Design the housing that holds a drive wheel's 15 mm axle in the suspension arm of a serving robot. The arm is a 5 mm plate with a 40.3 mm hole and four 6.6 mm holes on a 52 mm circle. Measure from its inner face, outward positive. Two 15 × 32 × 9 mm ball bearings occupy -12 to -3 and 27 to 36 mm, and a 20 × 32 × 7 mm shaft seal goes outside the second. The wheel hub begins at 48 mm, and the gearhead's screw heads limit the room inboard at -16.7 mm. Up to 343 N acts at the wheel's middle, 68 mm out. The axle must be located endways without being squeezed as it warms. Floor water reaches the outside; yearly need is 400.

The load makes 343 × 68 = 23 N m at the arm. A 64 mm flange, 10 mm thick, bears on the arm's inner face and takes four M6 threads; each loaded screw sees about 320 N. The 40 mm barrel passes through the arm with 0.3 mm of play.

Everything but the screw holes is round about one axis, so it is turned from 6061-T6 bar and bored from both ends. Aluminium turns quickly and resists floor water, and at the arm the barrel carries only about 5 MPa.

The inner bearing sits between a shoulder and a circlip groove, and alone locates the axle. The outer seat is 0.5 mm deeper than its bearing needs, which gives that one room to float. Its bore is H7, 32.000 to 32.025 mm, so that the ring can slide as the axle warms; M7, 31.975 to 32.000 mm, could grip the ring by up to 0.025 mm. The inner seat, where nothing has to slide, is M7. The outer bore runs on to take the seal, and the barrel ends at 44 mm, 4 mm short of the hub. Between the seats the bore narrows to 27 mm to form both shoulders.

The part in OpenSCAD (millimetres):

```openscad
// Bearing housing. Z runs outward along the axle from the robot's middle; the arm's inner face, the brief's zero, is at z = 122.

$fn = 96;

GEAR_PCD = 52;
FLANGE_T = 10;
FLANGE_D = 64;
HOUSING_D = 40;
HOUSING_START = 106;
HOUSING_END = 166;
// 6002-2RS C3 on k6 journals; the inner one locates the axle, the outer one floats
BEARING_D = 32;
BEARING_W = 9;
BEARINGS = [110, 149];
BEARING_FLOAT = 0.5;
CIRCLIP_D = 33.7;
CIRCLIP_GROOVE = 1.3;
SWING_IN = 122;
SIDES = [1, -1];

BORE_D = 27;
GEAR_HOLE_D = 6;
CHAMFER = 0.5;
eps = 0.01;

// inner seat M7, outer seat H7
locating_d = BEARING_D - 0.01;
floating_d = BEARING_D + 0.01;

module body() {
    inner_r = HOUSING_D / 2 - 1;
    outer_r = HOUSING_D / 2;
    rotate_extrude()
        polygon([
            [0, HOUSING_START],
            [inner_r - CHAMFER, HOUSING_START],
            [inner_r, HOUSING_START + CHAMFER],
            [inner_r, SWING_IN - FLANGE_T],
            [FLANGE_D / 2, SWING_IN - FLANGE_T],
            [FLANGE_D / 2, SWING_IN],
            [outer_r, SWING_IN],
            [outer_r, HOUSING_END - CHAMFER],
            [outer_r - CHAMFER, HOUSING_END],
            [0, HOUSING_END]
        ]);
}

module bore() {
    locating_r = locating_d / 2;
    floating_r = floating_d / 2;
    rotate_extrude()
        polygon([
            [0, HOUSING_START - eps],
            [locating_r + CHAMFER + eps, HOUSING_START - eps],
            [locating_r, HOUSING_START + CHAMFER],
            [locating_r, BEARINGS[0] - CIRCLIP_GROOVE],
            [CIRCLIP_D / 2, BEARINGS[0] - CIRCLIP_GROOVE],
            [CIRCLIP_D / 2, BEARINGS[0]],
            [locating_r, BEARINGS[0]],
            [locating_r, BEARINGS[0] + BEARING_W],
            [BORE_D / 2, BEARINGS[0] + BEARING_W],
            [BORE_D / 2, BEARINGS[1] - BEARING_FLOAT],
            [floating_r, BEARINGS[1] - BEARING_FLOAT],
            [floating_r, HOUSING_END - CHAMFER],
            [floating_r + CHAMFER + eps, HOUSING_END + eps],
            [0, HOUSING_END + eps]
        ]);
}

module gear_holes() {
    pitch = GEAR_PCD / sqrt(2);
    for (i = SIDES, j = SIDES)
        translate([i * pitch / 2, j * pitch / 2, SWING_IN - FLANGE_T - eps])
            cylinder(d = GEAR_HOLE_D, h = FLANGE_T + 2 * eps);
}

difference() {
    body();
    bore();
    gear_holes();
}
```
